The core of a small hovering craft needs a wall between two horizontal plates, 80.5 mm apart, both of which offer a glue face between radii of 86 and 92 mm. Eight ribs, 5 mm thick, butt against the wall's outside at 90 mm radius, at 22.5 degrees from the forward direction and every 45 degrees after that. A drawer 40 mm wide slides through from front to back, its underside 17 mm above the lower plate and its load reaching 32 mm higher. Cables leave midway between all the ribs, and electronics fill the inside out to 83 mm radius. The lower plate carries 6 N of battery and instruments, and a payload of 2 N. One is needed a year, and every gram counts.

The wall must tie two plates together, yet open in eight directions. I cut a 3 mm foam strip flat, with its windows, and roll it warm to 90 mm outside radius. That leaves 87 mm inside, clear of the electronics.

Each window spans 29 degrees and is 50 mm high. Its narrowest width is 43.5 mm, so the drawer has almost 2 mm each side. The sill is 17 mm high and carries the drawer. The pillars between windows are about 25 mm wide, five times a rib's thickness, so each rib has a full-height glue face. Eight pillars of about 74 mm2 carry the 8 N at 0.014 MPa.

The seam lies 7.5 degrees from a rib's centre line, clear of its glue. It also runs within 1 mm of a window's edge, so only the sill and the 13.5 mm band above the window really hold it. The two plates, glued to both edges, keep it closed.

The part in FreeCAD (millimetres):

```python
"""Core drum, standing on the lower plate at z = 0. The seam is at +x; forward is 30 degrees anticlockwise from it, seen from above, through the first window's middle."""

import math

import FreeCAD as App
import Part
from FreeCAD import Vector

FACETS = 8
SKIN = 1.5
CROWN_Z = 330
PLY = 3
DRUM_R, DRUM_T, DRUM_Z = 90, 3, 245
WINDOW_Z, WINDOW_H, WINDOW_ANGLE = 262, 50, 29
ROLL_SEAM = 0.1  # degrees left for the glue where a rolled wall closes
DECK_R = 96
DECK_TOP = CROWN_Z - SKIN
DECK_Z = DECK_TOP - PLY


def spot(radius, angle, z):
    a = math.radians(angle)
    return Vector(radius * math.cos(a), radius * math.sin(a), z)


def rolled_wall(radius, thickness, height):
    """A sheet rolled to a ring, its seam toward +x."""
    outer = Part.makeCylinder(radius, height, Vector(0, 0, 0), Vector(0, 0, 1), 360 - ROLL_SEAM)
    inner = Part.makeCylinder(radius - thickness, height)
    return outer.cut(inner)


DRUM_WINDOWS = [30 + 45 * k for k in range(FACETS)]  # degrees from the seam to each window's middle

wall = rolled_wall(DRUM_R, DRUM_T, DECK_Z - DRUM_Z)
windows = []
for turn in DRUM_WINDOWS:
    start, end = turn - WINDOW_ANGLE / 2, turn + WINDOW_ANGLE / 2
    z = WINDOW_Z - DRUM_Z
    points = [
        spot(DRUM_R / 2, start, z),
        spot(DECK_R, start, z),
        spot(DECK_R, end, z),
        spot(DRUM_R / 2, end, z),
    ]
    profile = Part.Face(Part.makePolygon(points + points[:1]))
    windows.append(profile.extrude(Vector(0, 0, WINDOW_H)))
drum = wall.cut(windows)

result = drum
Part.show(result)
```
